Shell of a watertight 480 V plug. Distances run back from the mouth; angles as seen from the socket, 0° right.

- Socket: shroud 57.3 mm outside, 49.7 inside, 46 deep; key 6 wide, 5.9 high, at -90°.
- Gasket: 70 mm disc, lobe to radius 40 at the key, from 38 to 40.
- Locking ring: bore 61.2, 3 thick; slot 7.5 wide to radius 40.5; pulls at 42.5; must turn and stay on.
- Lid hook: at 90, 39.5 above the axis.
- Contact insert: 48.6 across, seated at 61; 44 x 3 O-ring on a 44.8 seat at 56.5. Two 3.5 mm tapping screws at radius 19, 75° and 255°, reach 13 further. Locator 13 wide at -15°, 20.8 long.
- Gland: 46 across, 45° cone to 38 at 154.
- Cap at 166: four 3.5 mm screws, radius 26.5, from 45°, 19.5 deep.
- Cord 31.8; padlock shackle 6.
- Insert pull 150 N. 30,000 a year.

The shell must seal at both ends, so it has no lengthwise joint: one injection moulding in PA6 V0, with a core from each end. The mould parts through the key and the lid's lug, which lie in one plane.

A 2.5 mm flange backs the gasket and takes the ring's pull. Behind it a 60 mm body guides the ring with 0.6 mm of radial play. Four low beads reach radius 31.4 and catch the ring by 0.8 mm, more than that play.

Inside, two bosses and three ribs carry the insert at 61 mm. Two of the ribs stand 13.4 mm apart at the seat and guide the locator. The bosses are solid for 20 mm, enough for the screws, and cored out from behind.

Pockets up to 29 mm deep between the cap screws keep the rear wall from becoming a thick lump. The shackle's 10 mm hole is drilled after moulding and countersunk.

CAD program (CadQuery, mm):

```python
"""Housing."""

from math import cos, radians, sin, tan

import cadquery as cq

DRAFT = 0.5
SLOPE = tan(radians(DRAFT))
PLAY = 0.2
SHROUD_R, SHROUD_DEPTH = 57.3 / 2, 46
MOUTH_R = 50.1 / 2  # 49.7 half way down
KEY_W, KEY_H, KEY_L = 6, 5.9, 9
EARTH_ANGLE = -60  # the pins stand in the standard's places for 480 V
GASKET_Z = -38
GASKET_T = 2
HOUSING_L = 166
FLANGE_Z = GASKET_Z - GASKET_T
FLANGE_T, FLANGE_CONE, FLANGE_R, LOBE_R, LOBE_Y, PIP_R = 2.5, 0.6, 35, 10, -30, 2
BODY_R, BODY_Z = 30, -58  # guides the ring all the way from flange to beads
WAIST_R, WAIST_Z = 25.6, -131
BELL_R, BELL_Z, REAR_R = 30.3, -145, 30.2
WALL = 3.2
LUG_W, LUG_TOP, LUG_Z, LUG_FLAT, LUG_L = 4.4, 39.5, -90, 7.5, 27
BEAD_R, BEAD_CURVE = 31.4, 14  # they catch the ring by more than its side play
PADLOCK_D, PADLOCK_MOUTH, PADLOCK_Z, PADLOCK_ANGLE = 10, 12.5, -10.5, -46  # lock-out hole in the shroud
PADLOCK_OUT = (cos(radians(PADLOCK_ANGLE)), sin(radians(PADLOCK_ANGLE)), 0)
PADLOCK = cq.Plane((SHROUD_R * PADLOCK_OUT[0], SHROUD_R * PADLOCK_OUT[1], PADLOCK_Z), (0, 0, -1), PADLOCK_OUT)
PANEL_W, PANEL_L, PANEL_Z, PANEL_DEPTH = 32, 13, -156, 0.6
TAPER_Z, SHELF_Z, SHELF_R = -94, -152, 22.5  # wiring chamber
BOSS_W, BOSS_L, RIB_W, RIB_R = 7.5, 20, 2, 20.6  # seat of the insert
BOSS_NOSE_R, GUIDE_X = 3.5, 21  # the thickest cord passes between bosses and guide ribs to be wired
SHUT_OFF = 3  # slope of the faces on which the mould's two cores meet
CORING_R, CORING_W, CORING_ARC, CORING_DEPTH = 26.5, 3.4, 67, 29  # pockets between the cap screws
CAP_PILOT_DEPTH = 23.5  # the cap screws' holes end well inside the bell's slope
FEED_W = 5  # a web in the lowest pocket leads the melt in from the gate
RING_BORE_R = BODY_R + 0.6
RING_IN_R = 41.6
GASKET_SEAT = ((0, 0), (SHROUD_R, 0), (RING_IN_R, -FLANGE_CONE))  # coned as draft
RETAINER_T = 8.5
CARRIER_FLANGE = 6.5
INSERT_SCREW_R = 19
INSERT_SCREW_ANGLE = EARTH_ANGLE + 135
LOCATOR_ANGLE = EARTH_ANGLE + 45
LOCATOR_W = 13
INSERT_SCREW_D = 3.5
INSERT_Z = -SHROUD_DEPTH - RETAINER_T
SEAT_Z = INSERT_Z - CARRIER_FLANGE
GLAND_R, GLAND_L, GLAND_CONE, GLAND_SQUEEZE = 23, 16, 4, 4
GLAND_Z = 6
THROAT_R = GLAND_R - GLAND_CONE
THROAT_Z = GLAND_Z + (GLAND_L - GLAND_SQUEEZE) / 2
CAP_SCREW_R = CORING_R
CAP_SCREW_D = INSERT_SCREW_D


def turned(part, angle):
    return part.rotate((0, 0, 0), (0, 0, 1), angle)


def flange_plate(back, front):
    """A disc with a lobe, which follows the socket's rim round its keyway; its faces run through the points (r, z)."""
    half = FLANGE_T + 1
    lobe = cq.Workplane(origin=(0, LOBE_Y, -half)).circle(LOBE_R).extrude(2 * half)
    faces = cq.Workplane("XZ").polyline([*back, *reversed(front)]).close().revolve()
    return (
        cq.Workplane(origin=(0, 0, -half)).circle(FLANGE_R).extrude(2 * half)
        .union(lobe)
        .edges("|Z").edges("<Y").fillet(4)
        .intersect(faces)
    )


def coring_pockets():
    inner, outer = CORING_R - CORING_W / 2, CORING_R + CORING_W / 2
    x, y = cos(radians(CORING_ARC / 2)), sin(radians(CORING_ARC / 2))
    pocket = (
        cq.Workplane(origin=(0, 0, -HOUSING_L))
        .moveTo(outer * x, -outer * y)
        .threePointArc((outer, 0), (outer * x, outer * y))
        .tangentArcPoint((inner * x, inner * y), relative=False)
        .threePointArc((inner, 0), (inner * x, -inner * y))
        .tangentArcPoint((outer * x, -outer * y), relative=False)
        .close()
        .extrude(CORING_DEPTH, taper=DRAFT)
    )
    pockets = pocket
    for angle in (90, 180, 270):
        pockets = pockets.union(turned(pocket, angle))
    foot, top = FEED_W / 2, FEED_W / 2 + CORING_DEPTH * SLOPE
    top_z = CORING_DEPTH - HOUSING_L
    feed = (
        cq.Workplane("XZ")
        .polyline([(-foot, -HOUSING_L), (foot, -HOUSING_L), (top, top_z), (-top, top_z)]).close()
        .extrude(REAR_R)
    )
    bell_wall = (
        cq.Workplane("XZ")
        .polyline([(BELL_R - 1.7, BELL_Z), (BELL_R, WAIST_Z), (WAIST_R - 1.7, WAIST_Z)]).close()
        .revolve()
    )
    return pockets.cut(feed).cut(bell_wall)


def boss_relief():
    """A wedge cores out the insert's bosses from the rear. It passes inside the throat, which leaves the gland's seat whole."""
    tip_z, tip = SEAT_Z - BOSS_L, BOSS_W / 2 + 0.5
    root = tip + (tip_z - SHELF_Z) * tan(radians(SHUT_OFF))
    wedge = (
        cq.Workplane("YZ", origin=(-GLAND_R, 0, 0))
        .polyline([(-root, SHELF_Z), (root, SHELF_Z), (tip, tip_z), (-tip, tip_z)]).close()
        .extrude(2 * GLAND_R)
    )
    return (
        cq.Workplane(origin=(0, 0, SHELF_Z)).circle(THROAT_R).extrude(tip_z - SHELF_Z, taper=DRAFT)
        .intersect(turned(wedge, INSERT_SCREW_ANGLE))
    )


def housing_room():
    """Shroud bore, wiring chamber and gland seat, less the bosses and ribs that carry the insert."""
    throat_z = THROAT_Z - HOUSING_L
    seat_h = SEAT_Z - SHELF_Z
    grow = seat_h * SLOPE  # the bosses and ribs have their nominal size at the seat
    half = BOSS_W / 2
    boss = (
        cq.Workplane(origin=(INSERT_SCREW_R, 0, SHELF_Z))
        .moveTo(1.2, -half).lineTo(4, -1).lineTo(6, -1).lineTo(6, 1).lineTo(4, 1).lineTo(1.2, half)
        .lineTo(0, half)
        .tangentArcPoint((-BOSS_NOSE_R, half - BOSS_NOSE_R), relative=False)
        .lineTo(-BOSS_NOSE_R, BOSS_NOSE_R - half)
        .tangentArcPoint((0, -half), relative=False)
        .close()
        .offset2D(grow, "intersection")
        .extrude(seat_h, taper=DRAFT)
    )
    # two guide the carrier's locator; the third stops it if the insert is half a turn out
    guide_y = (LOCATOR_W + RIB_W + 2 * PLAY) / 2
    ribs = (
        cq.Workplane(origin=(0, 0, SHELF_Z))
        .pushPoints([(GUIDE_X + 3, -guide_y), (GUIDE_X + 3, guide_y), (-RIB_R - 3, 0)])
        .rect(6 + 2 * grow, RIB_W + 2 * grow)
        .extrude(seat_h, taper=DRAFT)
    )
    profile = (
        cq.Sketch()
        .polygon([(0, 0), (0, -HOUSING_L), (GLAND_R + 0.6, -HOUSING_L), (GLAND_R + 0.1, 1 - HOUSING_L),
                  (GLAND_R, throat_z - GLAND_CONE), (THROAT_R, throat_z), (THROAT_R, SHELF_Z), (SHELF_R, SHELF_Z),
                  (SHELF_R + 0.2, WAIST_Z), (MOUTH_R + TAPER_Z * SLOPE, TAPER_Z), (MOUTH_R, -1), (MOUTH_R + 0.5, 0),
                  (0, 0)])
        .vertices(cq.selectors.NearestToPointSelector((THROAT_R, throat_z, 0)))
        .fillet(1)
    )
    return (
        cq.Workplane("XZ").placeSketch(profile).revolve()
        .cut(turned(boss, INSERT_SCREW_ANGLE))
        .cut(turned(boss, INSERT_SCREW_ANGLE + 180))
        .cut(turned(ribs, LOCATOR_ANGLE))
        .union(boss_relief())
    )


def housing_moulding():
    lug = (
        cq.Workplane("YZ", origin=(-LUG_W / 2, 0, 0))
        .polyline([(WAIST_R, LUG_Z - 0.5), (LUG_TOP, LUG_Z), (LUG_TOP, LUG_Z + LUG_FLAT), (BODY_R - 1, LUG_Z + LUG_L),
                   (WAIST_R, LUG_Z + LUG_L)]).close()
        .extrude(LUG_W)
        .edges("|X").edges(">Y").fillet(2)
        .faces("|X").edges().filter(lambda e: e.Center().y > BODY_R).fillet(0.8)
    )
    bead = (  # the ring rides up its ramp and is caught by its ledge
        cq.Workplane("XZ", origin=(BEAD_R - BEAD_CURVE, 0, BODY_Z))
        .polyline([(0, -3.3), (BEAD_CURVE - 2, -3.3), (BEAD_CURVE, -0.4), (BEAD_CURVE, 0), (0, 0)]).close()
        .revolve()
    )
    flange_back = ((0, -FLANGE_T), (RING_BORE_R + 0.5, -FLANGE_T), (RING_IN_R, 0.5 - FLANGE_T))
    panel = (
        cq.Workplane("YZ", origin=(0, 0, PANEL_Z))
        .rect(PANEL_W, PANEL_L)
        .extrude(-FLANGE_R)
        .edges("|X").fillet(1)
        .cut(cq.Workplane(origin=(0, 0, PANEL_Z)).cylinder(2 * PANEL_L, REAR_R - PANEL_DEPTH))
    )
    profile = (
        cq.Sketch()
        .polygon([(0, 0), (0, -HOUSING_L), (REAR_R, -HOUSING_L), (BELL_R, BELL_Z), (WAIST_R, WAIST_Z), (BODY_R, BODY_Z),
                  (BODY_R, FLANGE_Z - 1), (SHROUD_R, FLANGE_Z - 1), (SHROUD_R, 0), (0, 0)])
        .vertices(cq.selectors.BoxSelector((1, BELL_Z - 1, -1), (FLANGE_R, WAIST_Z + 1, 1)))
        .fillet(6)
        .reset()
        .vertices(cq.selectors.NearestToPointSelector((SHROUD_R, 0, 0)))
        .fillet(0.8)
    )
    key = cq.Workplane(origin=(0, -SHROUD_R, 0)).slot2D(2 * KEY_H, KEY_W, 90).extrude(-KEY_L)
    pip = (  # locates the gasket's lobe
        cq.Workplane(origin=(0, PIP_R - SHROUD_R - KEY_H + PLAY, FLANGE_Z))
        .cylinder(2 * GASKET_T, PIP_R)
    )
    housing = (
        cq.Workplane("XZ").placeSketch(profile).revolve()
        .union(flange_plate(flange_back, GASKET_SEAT).translate((0, 0, FLANGE_Z)))
        .union(key)
        .union(pip)
        .union(lug)
        # the seam between lug and body
        .edges(cq.selectors.BoxSelector((-LUG_W, WAIST_R, LUG_Z - 1), (LUG_W, BODY_R, LUG_Z + LUG_L)))
        .fillet(0.7)
    )
    for angle in (45, 135, 225, 315):
        housing = housing.union(turned(bead, angle))
    # pilot holes for thread-forming screws
    insert_pilots = (
        cq.Workplane(origin=(0, 0, SEAT_Z))
        .polarArray(INSERT_SCREW_R, INSERT_SCREW_ANGLE, 360, 2)
        .circle(0.4 * INSERT_SCREW_D)
        .extrude(2 - BOSS_L, taper=DRAFT)
    )
    cap_pilots = (
        cq.Workplane(origin=(0, 0, -HOUSING_L))
        .polarArray(CAP_SCREW_R, 45, 360, 4)
        .circle(0.4 * CAP_SCREW_D)
        .extrude(CAP_PILOT_DEPTH, taper=DRAFT)
    )
    return (
        housing
        .cut(panel)
        .cut(housing_room())
        .cut(insert_pilots)
        .cut(cap_pilots)
        .cut(coring_pockets())
    )


result = (
    housing_moulding()
    .copyWorkplane(cq.Workplane(PADLOCK))
    .cskHole(PADLOCK_D, PADLOCK_MOUTH, 90, depth=2 * WALL)
)
```
